- Holds a gearmotor inside a narrow plastic tower and presses a bearing plate against the tower's wall.
- Datum: the bearing plate's flat back is x 0, with the motor behind it at negative x; tower centre y 0; motor axis z 0.
- Gearmotor: 20 mm diameter, 44 g, axis at y -4.55. Front face has a 7 x 2.5 mm spigot and two M2.5 holes, 4 mm deep, 15 mm apart across y.
- Tower: two bosses for 2.9 mm screws end at z -11.5, facing down, at x -9.5, y ±21.
- Tower walls: 17 mm from the centre at z 11, 27 mm at z -7 and below, straight between.
- Motor torque 50 N mm rated, 200 N mm stalled; tooth force up to 31 N.
- Bearing plate: its back is recessed 2.4 mm deep for the heads of the motor's screws, 5 mm wide and 2.1 mm high. A 7.1 mm hole in it fits the motor's spigot.
- The bearing plate also carries the gearwheel, so it sets the gear centres, and the bracket only has to let the spigot through to it.
- Make 2,000 a year.

The motor's face is upright and the bosses face down, so an angle with one bend joins them. Laser-cut galvanised sheet, 1.21 mm thick, needs no tool of its own and no further coating.

The upright plate has a 7.2 mm hole that passes the motor's spigot and two 2.8 mm holes for its screws, the group centred 4.55 mm off the tower's middle. An M2.5 x 4 screw then enters the gearbox by 2.8 mm and cannot bottom in the 4 mm hole.

The plate is 50 mm wide at the foot, to reach the bosses at ±21 mm. At that width its upper corners would hit the tower's walls, so they are cut back to 26 mm at the top, over 18 mm of height.

The flange runs 14 mm back under the motor, 1.5 mm clear of it. Its 3.2 mm holes lie 9.5 mm from the front face, well away from the bend.

CAD program (build123d, mm):

```python
"""Motor bracket."""

from math import radians, sin
from build123d import *

MODULE = 0.8
WHEEL_TEETH = 28
PINION_TEETH = 16
MESH_ANGLE = -15  # the motor's pinion stands below the gearwheel and to one side, so that its teeth push the wheel sideways and not up
MOTOR_HOLES = 15
BRACKET_T, BRACKET_W, BRACKET_TOP_W, BRACKET_SLANT, BRACKET_DROP, BRACKET_RISE, FLANGE_L = 1.21, 50, 26, 18, 12.7, 11, 14
FLANGE_HOLE, FLANGE_HOLES, FLANGE_HOLE_D, MOTOR_HOLE_D, SPIGOT_HOLE_D, CORNER_R = 9.5, 42, 3.2, 2.8, 7.2, 2
CENTRES = MODULE * (WHEEL_TEETH + PINION_TEETH) / 2
MOTOR_Y = CENTRES * sin(radians(MESH_ANGLE))

with BuildPart() as bracket:
    with BuildSketch(Plane.XZ) as side:
        Polygon((0, BRACKET_RISE), (-BRACKET_T, BRACKET_RISE), (-BRACKET_T, BRACKET_T - BRACKET_DROP), (-FLANGE_L, BRACKET_T - BRACKET_DROP),
                (-FLANGE_L, -BRACKET_DROP), (0, -BRACKET_DROP), align=None)
        for corner, radius in (((0, -BRACKET_DROP), 2 * BRACKET_T), ((-BRACKET_T, BRACKET_T - BRACKET_DROP), BRACKET_T)):
            fillet(side.vertices().sort_by_distance(corner)[0], radius)
    extrude(amount=BRACKET_W / 2, both=True)
    fillet(bracket.edges().group_by(Axis.X)[0].filter_by(Axis.Z), CORNER_R)
    chamfer(bracket.edges().group_by(Axis.Z)[-1].filter_by(Axis.X), (BRACKET_W - BRACKET_TOP_W) / 2, BRACKET_SLANT, reference=bracket.faces().sort_by(Axis.Z)[-1])
    with Locations(Plane.YZ), Locations((MOTOR_Y, 0)):
        Hole(SPIGOT_HOLE_D / 2)
        with GridLocations(MOTOR_HOLES, 0, 2, 1):
            Hole(MOTOR_HOLE_D / 2)
    with Locations((-FLANGE_HOLE, 0, BRACKET_T - BRACKET_DROP)), GridLocations(0, FLANGE_HOLES, 1, 2):
        Hole(FLANGE_HOLE_D / 2, BRACKET_T)

result = bracket.part
```
